We need 15,000 planet gears a year for a grease-filled reducer, and we cannot grind teeth. Each runs between a 12-tooth sun (module 0.8, 20°, profile shift +0.3) and a fixed 84-tooth ring (its spaces shaped like the teeth of a gear with a shift of -0.3), on an orbit of 19.2 mm radius.

It turns on a hardened 10 mm h5 pin through a needle cage K 10 x 13 x 16, at 729 rpm at rated speed. The needles run directly in the gear. The carrier's window is 18.6 mm long. A hard washer, 18 mm across and 0.8 mm thick, goes at each end of the gear and must not be wiped off as the gear is slid into the window from the side.

At peak each of the two meshes presses with 1,250 N, so the pin sees 2.5 kN. Play at each mesh may be about 0.06 mm.

The orbit gives the tooth count: 2 x 19.2 / 0.8 - 12 = 36. A profile shift of -0.3 balances the sun's +0.3, matches the ring's spaces and keeps the centre distance.

Needles run straight in the bore, so the gear needs a hard surface over a tough core: 16MnCr5, hobbed, case-hardened, with polished flanks. With no tooth grinding after the quench, the teeth are thinned by 0.03 mm to absorb errors and growth. Only the 13.01 mm race is ground.

The gear is 18 mm wide. Each face has a recess, 18.3 mm across and 0.7 mm deep, where the washer lies in grease and stands just 0.1 mm proud, so it stays put on the way into the window. Between the recesses lie 16.6 mm, of which the chamfers leave 16 mm of race, just enough for the 16 mm needle cage, and 0.4 mm of end play remains in the window. The wall from recess to tooth roots is 4 mm. The needles' dynamic rating of 7.8 kN is three times the peak load.

CAD program (CadQuery, mm):

```python
"""Planet."""

from math import acos, cos, degrees, pi, radians, sin, tan
import cadquery as cq

NEEDLES = (10, 13, 16)  # C 7.8 kN
MODULE = 0.8
PLANET_Z = 36
SHIFT = 0.3
BACKLASH = 0.03
PLANET_W = 18
THRUST_D = 18
THRUST_SUNK = 0.6
END_PLAY = 0.2


def polar(r, angle):
    return r * cos(radians(angle)), r * sin(radians(angle))


def gear_outline(module, teeth, shift=0, backlash=BACKLASH, tip=1, root=1.25):
    """Involute teeth of 20 degrees, the first on X."""
    pitch = module * teeth / 2
    base, outer, inner = pitch * cos(radians(20)), pitch + module * (tip + shift), pitch - module * (root - shift)

    def roll(r):
        a = acos(min(base / r, 1))
        return tan(a) - a

    def half(r):
        return degrees((pi / 2 + 2 * shift * tan(radians(20))) / teeth - backlash / pitch / 2 + roll(pitch) - roll(r))

    foot = max(base, inner)
    radii = [foot + (outer - foot) * (k / 4) ** 1.5 for k in range(5)]
    step = 360 / teeth
    gear = cq.Workplane("XY").moveTo(*polar(inner, -half(foot)))
    for k in range(teeth):
        a = step * k
        if foot > inner:
            gear = gear.lineTo(*polar(foot, a - half(foot)))
        gear = (
            gear.spline([polar(r, a - half(r)) for r in radii[1:]], includeCurrent=True)
            .threePointArc(polar(outer, a), polar(outer, a + half(outer)))
            .spline([polar(r, a + half(r)) for r in radii[-2::-1]], includeCurrent=True)
        )
        if foot > inner:
            gear = gear.lineTo(*polar(inner, a + half(foot)))
        gear = gear.threePointArc(polar(inner, a + step / 2), polar(inner, a + step - half(foot)))
    return gear.close()


PLANET_OUTSIDE_D = MODULE * (PLANET_Z + 2 - 2 * SHIFT)
PLANET_RECESS_D, PLANET_RECESS = THRUST_D + 0.3, THRUST_SUNK + END_PLAY / 2  # each thrust washer lies in one, in grease, and can't be wiped off
PLANET_RACE_D = NEEDLES[1] + 0.01  # G6 on an h5 pin: the needles have 0.006 to 0.023 of play

blank = (
    cq.Workplane("XY")
    .circle(PLANET_OUTSIDE_D / 2)
    .extrude(PLANET_W)
    .faces(">Z")
    .workplane()
    .cboreHole(PLANET_RACE_D, PLANET_RECESS_D, PLANET_RECESS)
    .faces("<Z")
    .workplane()
    .hole(PLANET_RECESS_D, PLANET_RECESS)
)
blank = blank.edges(cq.selectors.RadiusNthSelector(0)).chamfer(0.3)
blank = blank.faces("<Z or >Z").edges(cq.selectors.RadiusNthSelector(0)).chamfer(0.4 * PLANET_RECESS)
blank = blank.faces("<Z or >Z").edges(cq.selectors.RadiusNthSelector(-1)).chamfer(0.3)

planet = gear_outline(MODULE, PLANET_Z, -SHIFT, tip=1.1).extrude(PLANET_W).intersect(blank)

result = planet
```
